- Cools a projector LED that takes 32 W.
- Heat arrives through an aluminium foot, 40 mm wide and 25.4 mm long, bonded to the top face. That face is the datum.
- A blower sends about 1.3 l/s lengthwise underneath, from an outlet 28 mm wide into a sleeve 40 mm wide, which ends at the fins. Between the blower and the rear wall there is 41 mm of length.
- The whole sits in a round shell of 48 mm inside radius, whose axis runs lengthwise 19 mm above the datum.
- A thin plate will be bonded underneath to close the air path, so the underside must offer it a level seat.
- Room air up to 30 °C; the LED's seat should stay near 70 °C.
- One a year.

There is air but little room, so the surface has to come from many thin fins. At 20 mm from the middle, the shell is √(48² - 20²) - 19 = 24.6 mm below the top face. A 3 mm base with 19 mm fins takes 22 mm and leaves space for the closing plate.

Twenty-five fins, 0.4 mm thick at 1.65 mm pitch, leave gaps of 1.25 mm. Over 35 mm of length the gaps offer 24 x 2 x 19 x 35 = 0.032 m². Spread over all the gaps, the air passes at 1.3 l/s / 570 mm² = 2.3 m/s. At an assumed 60 W/m²K, 32 W then needs about 17 K between fin and air, or 17 x 40 / 28 = 24 K if the air keeps to the outlet's width, to be tested.

Such fins are too thin and close for ordinary milling or extrusion. Skiving raises them from a solid 6063 bar, with no joint between fin and base. All the tips end level for the plate.

CAD program (CadQuery, mm):

```python
"""Heat sink. Skived; drawn on its base, the fins up."""

import cadquery as cq

SINK_W = 40
SINK_T = 3
SINK_Y = (2, 37)
FIN_H = 19
FIN_T = 0.4
FINS = 25
FIN_PITCH = (SINK_W - FIN_T) / (FINS - 1)

fins = (
    cq.Workplane("XY")
    .rarray(FIN_PITCH, 1, FINS, 1)
    .rect(FIN_T, SINK_Y[1] - SINK_Y[0])
    .extrude(SINK_T + FIN_H)
)

result = (
    cq.Workplane("XY")
    .box(SINK_W, SINK_Y[1] - SINK_Y[0], SINK_T, centered=(True, True, False))
    .union(fins)
)
```
